This arm carries a robot's fork and turns it from -0.7° to 100° about a servo's axis, 15.5 mm above the deck; the yearly need is one. On the right, a servo arm lies against its outer face at 26.5 mm from the middle, with a 7.9 mm hub and M2 screws 9.5 and 19 mm ahead of the axis. On the left, at the same distance, a bearing bush is pressed into an 11 mm hole. The fork's back plate leans back 9°, its rear face 48.5 mm from the axis, with four M3 bolts in a diamond on a 16.7 mm circle, centred level with the axis. The servo's mount reaches 42.9 mm from the axis. The servo stalls at 1.5 N m. When the lowered fork is rammed, the blow must go into the deck above the chassis's front wall, 33 mm ahead of the axis, and spare the gears.

Two bearings astride a servo and a plate ahead of it make a U. I fold it from 1.5 mm 5052 sheet, 53 mm over the cheeks, with the web leaning 9° like the fork so that they meet flat.

The bolts' heads stand 1.65 mm inside the web, 45.3 mm from the axis, and so pass the mount with 2.4 mm to spare. Cheeks 24 mm high are far stronger than the torque needs: 1500 / 144 = 10 MPa. The height gives room round the bush and the bolt circle.

A foot grows out of the left cheek's lower edge and lands flat on the deck at -0.7°, right over the front wall. It is filed at assembly to set the fork's lowest point. The two hub holes are reamed in line after folding, because bending can't place them well enough for a shaft.

The model, in CadQuery:

```python
"""Swing bracket."""

from math import cos, radians, sin
import cadquery as cq

GROUND_GAP = 3
HALF_H = 20
SEAM_Z = GROUND_GAP + HALF_H
DECK_Z = SEAM_Z + HALF_H
LIFT_Z = 58.5
SHEET, BEND_R = 1.5, 1.5
BRACKET_Y, CHEEK_H = 26.5, 24
HUB_HOLE_D, PATTERN_D, PATTERN_HOLE_D = 8, 16.7, 2.4
LIFT_RANGE = [-0.7, 100]
STOP_AT, STOP_L = 33, 6  # a foot under the far cheek lands over the front wall, and is filed so that the tips just clear the floor
LEAN, PLATE_AT, PATTERN_DROP = 9, 50, 7.5
FORK_T = 1.5
HORN_SCREWS = (9.5, 19)
BUSH_D = 11
CLEAR = {2: 2.4, 2.5: 2.9, 3: 3.4}


def web_plane(distance):
    """The leaning plane at that distance from the lift axis, with its origin amid the fork's bolts."""
    normal = (cos(radians(LEAN)), 0, sin(radians(LEAN)))
    leaning = cq.Plane(origin=(0, 0, 0), xDir=(0, 1, 0), normal=normal)
    return cq.Plane(origin=leaning.toWorldCoords((0, -PATTERN_DROP, distance)), xDir=(0, 1, 0), normal=normal)


PATTERN = [(0, PATTERN_D / 2), (-PATTERN_D / 2, 0), (0, -PATTERN_D / 2), (PATTERN_D / 2, 0)]
WEB_AT = PLATE_AT - FORK_T


def rounded_block(end, half_width, radius):
    """A block from the open end of the U to its web, with the two bends rounded."""
    return (
        cq.Workplane("XY", origin=(-CHEEK_H, 0, 0))
        .box(CHEEK_H + end, 2 * half_width, 2 * CHEEK_H, centered=(False, True, True))
        .edges("|Z and >X")
        .fillet(radius)
    )


def stop_foot():
    """The foot under the far cheek; it lies flat on the deck at the low end of the lift."""
    drop = LIFT_Z - DECK_Z
    tip, root = STOP_L / 2, (STOP_L + drop) / 2
    return (
        cq.Workplane("XZ", origin=(0, BRACKET_Y, 0))
        .polyline([
            (STOP_AT - tip, -drop),
            (STOP_AT + tip, -drop),
            (STOP_AT + root, -drop / 2),
            (STOP_AT - root, -drop / 2),
        ])
        .close()
        .extrude(SHEET)
        .rotate((0, 0, 0), (0, -1, 0), -LIFT_RANGE[0])
    )


def make_swing_bracket():
    """A long U whose web leans with the fork plate. Origin: on the lift axis."""
    bracket = (
        rounded_block(WEB_AT, BRACKET_Y, BEND_R + SHEET)
        .cut(rounded_block(WEB_AT - SHEET, BRACKET_Y - SHEET, BEND_R))
        .rotate((0, 0, 0), (0, 1, 0), -LEAN)
    )
    outline = (
        cq.Workplane("XZ")
        .moveTo(0, CHEEK_H / 2)
        .lineTo(2 * WEB_AT, CHEEK_H / 2)
        .lineTo(2 * WEB_AT, -CHEEK_H / 2)
        .lineTo(0, -CHEEK_H / 2)
        .threePointArc((-CHEEK_H / 2, 0), (0, CHEEK_H / 2))
        .close()
        .extrude(BRACKET_Y + 1, both=True)
    )
    hub_hole = cq.Workplane("XZ").circle(HUB_HOLE_D / 2).extrude(BRACKET_Y + 1, both=True)
    bracket = bracket.intersect(outline).cut(hub_hole).union(stop_foot())

    horn_holes = (
        cq.Workplane("XZ")
        .pushPoints([(x, 0) for x in HORN_SCREWS])
        .circle(CLEAR[2] / 2)
        .extrude(BRACKET_Y)
    )
    bush_hole = cq.Workplane("XZ").circle(BUSH_D / 2).extrude(-BRACKET_Y)
    bush_screws = cq.Workplane("XZ").pushPoints(PATTERN).circle(PATTERN_HOLE_D / 2).extrude(-BRACKET_Y)
    web_hole = cq.Workplane(web_plane(WEB_AT)).circle(HUB_HOLE_D / 2).extrude(-SHEET)
    web_screws = cq.Workplane(web_plane(WEB_AT)).pushPoints(PATTERN).circle(CLEAR[3] / 2).extrude(-SHEET)
    return bracket.cut(horn_holes).cut(bush_hole).cut(bush_screws).cut(web_hole).cut(web_screws)


result = make_swing_bracket()
```
